- Holds the buffer that stops a gantry axis at the end of its travel.
- Stands on a flat pad on top of a beam. Datum: the pad's surface, and the plane of the buffer's base.
- Buffer: 80 mm in diameter, with an M12 stud 15 mm long. Its axis is 46 mm above the pad.
- Pad: two M12 threads, 44 mm apart, 26 mm behind the buffer's base.
- Room: 123 mm between the rail pads on either side; the beam ends 60 mm behind the buffer's base.
- Load: 200 J in 40 mm of stroke. With a force that rises evenly, that peaks at 10 kN.
- It must come off with ordinary keys from above.
- 240 a year.

Ten kilonewtons at 46 mm tip the bracket about its rear edge with 460 N m. The screws lie 24 mm in front of that edge, so each M12 holds 9.6 kN.

The shape is a 15 mm foot and a 15 mm web between two 8 mm cheeks. Just above the foot, the web alone would bend at 83 MPa; with the cheeks it is about 33 MPa. The web is 86 mm high, so it backs the whole buffer, and 100 mm wide. The cheeks slope from 86 to 72 mm at the rear, where little load is left.

The pocket is open at the top for a key. Its 9 mm corner radii suit a stout cutter and stay clear of the 18 mm screw heads.

Milled from 6061 plate, it needs no welding and no straightening afterwards. At 240 a year a casting pattern isn't worth its cost.

The model, in FreeCAD:

```python
"""Stop bracket. A foot and a web between two sloping cheeks; the buffer's face is y = 0."""

import FreeCAD as App
import Part
from FreeCAD import Vector

PLATE = 20
GUIDE_25_HEIGHT = 36
PAD = 7.5
DECK = PAD + GUIDE_25_HEIGHT + PLATE  # from the beam's top to the top of the plate that rides on it
BUFFER_STUD = 12
STOP_W, STOP_L, STOP_H, STOP_CHEEK, STOP_CHEEK_H = 100, 50, 86, 8, 72
STOP_WEB, STOP_R, STOP_SCREW_X, STOP_SCREW_Y = 15, 9, 22, -26
CLEARANCE_12 = 13.5  # ISO 273 medium

BUFFER_SEAT = Vector(0, 0, DECK - PLATE / 2 - PAD)
STOP_SPOTS = [Vector(x, STOP_SCREW_Y, 0) for x in (-STOP_SCREW_X, STOP_SCREW_X)]
STOP_SLOPE = ((-STOP_WEB, STOP_H), (-STOP_L, STOP_CHEEK_H))


def stop_pocket():
    width = STOP_W - 2 * STOP_CHEEK
    pocket = Part.makeBox(width, STOP_L, STOP_H, Vector(-width / 2, -STOP_WEB - STOP_L, STOP_WEB))
    corners = [e for e in pocket.Edges
               if abs(e.CenterOfMass.z - STOP_WEB) < 1e-6
               and abs(e.CenterOfMass.y + STOP_WEB + STOP_L / 2) < 1e-6]
    return pocket.makeFillet(STOP_R, corners)


part = Part.makeBox(STOP_W, STOP_L, STOP_H, Vector(-STOP_W / 2, -STOP_L, 0))
part = part.cut(stop_pocket())

points = [Vector(-STOP_W / 2, y, z) for y, z in (*STOP_SLOPE, (-STOP_L, STOP_H))]
slope = Part.Face(Part.makePolygon(points + points[:1]))
part = part.cut(slope.extrude(Vector(STOP_W, 0, 0)))

holes = [Part.makeCylinder(BUFFER_STUD / 2, STOP_WEB, BUFFER_SEAT, Vector(0, -1, 0))]
holes += [Part.makeCylinder(CLEARANCE_12 / 2, STOP_WEB, spot) for spot in STOP_SPOTS]
part = part.cut(holes)

result = part.removeSplitter()
Part.show(result)
```
